This deck closes the base of a wheeled robot and carries its column and electronics. Positions are x, y in mm from the centre; the front is -y.

- Posts, M8: (±102, ±70).
- Column, 80 x 40, M8: (±20, 0); its brackets (±20, ±42). It brings 116 N m from a push, any way.
- Wheel guides, M6: (±148, 0) and (±148, ±50).
- Laser scanner, 70 across, rising from below at (0, -165); M4 at ±34, ±30 from there.
- Cover supports, M4: (±207, -50), (±80, 198).
- Computer, M4: (-97 ±57, 108 ±32). Hub, M4: (-178, ±58). Converters, M4: (±95 ±32, -22).
- Power board at (100, 102), on 4.2 mm press-in standoffs: ±65, ±35 and -12, ±35 from there.
- Leads cross behind the column and on both sides of the scanner, each time through a split nylon bush made for a 44 mm hole in 4 mm plate.
- Surrounding cover: 250 radius inside.
- 60 a year.

Everything here is a hole pattern in one plane, so a flat laser-cut plate does the whole job without bends.

The column's moment sets the thickness. Pushed sideways, 116 N m over posts 204 mm apart is 570 N a side. On the side that lifts, the column pulls on the deck only through its screws, 82 mm from the posts. Three 9 mm holes there leave 113 of about 140 mm of plate: 570 x 82 / (113 x 4² / 6) = 155 MPa. S235 steel yields at 235 MPa, so 4 mm holds with a factor of 1.5. The same thickness gives M4 threads more than five turns, so the electronics need no nuts.

The outline is a 232 mm radius, 18 mm inside the cover, with the front cut straight at 205 mm. The scanner passes a 72 mm hole with 1 mm all round. Three 44 mm holes let the leads through with their plugs on. Holes for posts, column and guides are clearance holes. Powder coat protects the steel.

CAD program (OpenSCAD, mm):

```openscad
// Deck.

$fn = 96;

BOTH = [1, -1];  // the robot faces -y; its left arm is at +x
FAR = 400;

// The four corners of a hole pattern, a and b from its centre.
function grid(a, b) = [for (i = BOTH, j = BOTH) [i * a, j * b]];

// clearance holes
CLEAR_6 = 6.6;
CLEAR_8 = 9;
BRACKET_HOLE = 22;
CARRIER_X = 148;
ROD_Y = 50;
POSTS = grid(102, 70);
DECK_T = 4;
DECK_R = 232;
DECK_FRONT = -205;
DECK_WAYS = [[0, 178], [-120, -120], [120, -120]];
DECK_WAY_D = 44;
BAND_SCREWS = [for (s = BOTH, p = [[207, -50], [80, 198]]) [s * p[0], p[1]]];
BAND_SCREW_D = 4;
NAVIGATOR_AT = [-97, 108];
NAVIGATOR_HOLES = grid(57, 32);
SENSOR_HUB_AT = [-178, 0];
SENSOR_HUB_HOLES = [[0, -58], [0, 58]];
CONVERTER_HOLES = [[-32, 0], [32, 0]];
CONVERTER_AT = [[95, -22], [-95, -22]];
SCANNER_AT = [0, -165];
SCANNER_D = 70;
SCANNER_HOLES = grid(34, 30);
POWER_BOARD_AT = [100, 102];
POWER_BOARD_HOLES = concat(grid(65, 35), [[-12, 35], [-12, -35]]);
MOUNT_D = 4;
STANDOFF_D = 4.2;
COLUMN_D = 40;
COLUMN_SLOT_X = 20;

COLUMN_FEET = grid(COLUMN_SLOT_X, COLUMN_D / 2 + BRACKET_HOLE);
COLUMN_CORES = [for (s = BOTH) [s * COLUMN_SLOT_X, 0]];
GUIDES = [for (s = BOTH) [s * CARRIER_X, 0]];
RODS = grid(CARRIER_X, ROD_Y);

// Round holes of diameter d at each spot, around a centre.
module holes(spots, d, centre = [0, 0]) {
    for (spot = spots)
        translate(centre + spot) circle(d = d);
}

module deck() {
    linear_extrude(DECK_T)
        difference() {
            circle(DECK_R, $fn = 384);
            translate([-FAR / 2, DECK_FRONT - FAR]) square(FAR);
            holes(DECK_WAYS, DECK_WAY_D);
            translate(SCANNER_AT) circle(SCANNER_D / 2 + 1);  // the scanner comes up from below

            holes(concat(POSTS, COLUMN_CORES, COLUMN_FEET), CLEAR_8);
            holes(concat(GUIDES, RODS), CLEAR_6);
            holes(BAND_SCREWS, BAND_SCREW_D);
            holes(NAVIGATOR_HOLES, MOUNT_D, NAVIGATOR_AT);
            holes(SCANNER_HOLES, MOUNT_D, SCANNER_AT);
            holes(SENSOR_HUB_HOLES, MOUNT_D, SENSOR_HUB_AT);
            for (spot = CONVERTER_AT)
                holes(CONVERTER_HOLES, MOUNT_D, spot);
            holes(POWER_BOARD_HOLES, STANDOFF_D, POWER_BOARD_AT);
        }
}

deck();
```
